- One on each side of a drone's 103 g battery; a finger and thumb pinch both to lift it out. 100,000 a year.
- Datum: the return spring's axis for height; the battery's centreline for distance outward.
- Spring: 4 mm outside, seated at 17.5, 6.4 mm long at rest with 4 N; 6 N when pressed.
- The battery's tray guides the latch in a channel 9.3 mm wide, from 19.0 to 21.6. It reaches from 11.9 mm below the axis to 4 mm above, and is open at the top. Its outer side is only a strip, from 3.1 to 4.1 mm below the axis, on which the leg rests. Its inner side has a pocket for the spring, 6.8 mm wide and back to 17.5, over the whole height.
- The battery's outer wall, its inner face at 22.1 and its outer at about 23.3, has an opening for the finger, 9.6 mm wide and about 3.1 mm above and below the axis.
- The hull's wall, inner face at 22.0, has a window 7 mm wide and 3 mm high, whose upper edge lies 8.5 mm below the axis. Holding on to it keeps the battery down.
- The battery slides in from above and should catch by itself.

Button, leg and catch are one piece that slides straight in and out. A bending hook would save the spring, but it would be strained at every change of battery.

The leg is a plate 9 mm wide and 1.2 mm thick, so the 2.6 mm channel gives it 1.4 mm of travel. At its foot a barb, 6 mm wide, reaches 1.3 mm out. It overlaps the hull's window by 0.9 mm and is wholly clear when pressed. Its upper face lies 0.25 mm under the window's edge, so it always engages; a slope below pushes the latch back as the battery goes in.

The button, 9 x 6 mm, stands at 25 mm, about 1.6 proud of the wall, and still slightly proud when pressed home. The spring enters a 4.2 mm bore behind it, which gives it length in a thin space.

Acetal slides dry in the tray's ABS. The piece is moulded, parted on the leg's outer face.

CAD program (FreeCAD, mm):

```python
"""Battery latch. y points up from the spring's axis; z points outward from the leg's outer face, 21.6 from the battery's centreline.
PACK_SEAM, CATCH_Z and LATCH_Z are heights above the ground that the drone stands on."""

import math
import FreeCAD as App
import Part
from FreeCAD import Vector

WALL, DRAFT, LONG_DRAFT = 1.2, 1.0, 0.6
PACK_SEAM = 41.6
LATCH_W = 9
LATCH_X = 21.6
LATCH_RIB = 17.5
CATCH_Z = 36.2
LATCH_BUTTON = (6, 25)  # high, outer face: it still stands proud when pressed home
LATCH_Z = PACK_SEAM + 0.1 + LATCH_BUTTON[0] / 2
LATCH_SPRING = dict(wire=0.45, outer=4, active_coils=5.5, free_length=9.2, fitted_length=6.4)  # 4.1 N at rest, 6.1 N pressed home


def lean(height, draft=DRAFT):
    return abs(height) * math.tan(math.radians(draft))


def oblong(x0, x1, y0, y1, r, z=0, inset=0):
    """A wire at height z round a rectangle with corners of radius r, set in all round."""
    bends = []
    for x, y, start in ((x1 - r, y0 + r, -90), (x1 - r, y1 - r, 0), (x0 + r, y1 - r, 90), (x0 + r, y0 + r, 180)):
        angles = [math.radians(start + a) for a in (0, 45, 90)]
        bends.append([Vector(x + (r - inset) * math.cos(a), y + (r - inset) * math.sin(a), z) for a in angles])
    edges = []
    for bend, following in zip(bends, bends[1:] + bends[:1]):
        edges.append(Part.Arc(*bend).toShape())
        edges.append(Part.LineSegment(bend[-1], following[0]).toShape())
    return Part.Wire(edges)


def peg(d, z0, z1, draft=DRAFT):
    """A round boss or core pin, d across at z0, narrowing toward z1."""
    return Part.makeCone(d / 2, d / 2 - lean(z1 - z0, draft), abs(z1 - z0), Vector(0, 0, z0), Vector(0, 0, z1 - z0))


def latch_bore():
    return peg(LATCH_SPRING["outer"] + 0.2, LATCH_RIB + LATCH_SPRING["fitted_length"] - LATCH_X, -4, -LONG_DRAFT)


high, face = LATCH_BUTTON
catch = CATCH_Z - 0.25 - LATCH_Z
proud = face - LATCH_X

plate = Part.Face(oblong(-LATCH_W / 2, LATCH_W / 2, catch - 2.9, high / 2 + 1.2, 0.6)).extrude(Vector(0, 0, -WALL))

button_size = (-LATCH_W / 2, LATCH_W / 2, -high / 2, high / 2, 1.2)
button = Part.makeLoft([oblong(*button_size), oblong(*button_size, proud, lean(proud))], True, True)

stop = Part.makeBox(6, 1.4, 0.45, Vector(-3, high / 2 - 0.3, 0))  # bears on the inside of the battery's outer wall, above the opening

barb_points = [(catch, 0), (catch, 1.3), (catch - 0.6, 1.3), (catch - 2.6, 0), (catch, 0)]
barb = Part.Face(Part.makePolygon([Vector(-3, y, z) for y, z in barb_points])).extrude(Vector(6, 0, 0))  # barb with its lead-in

boss = peg(LATCH_SPRING["outer"] + 2.2, -WALL, -WALL - 1.2)

latch = plate.multiFuse([button, stop, barb, boss]).removeSplitter()
latch = latch.cut(latch_bore()).removeSplitter()

result = latch
Part.show(result)
```
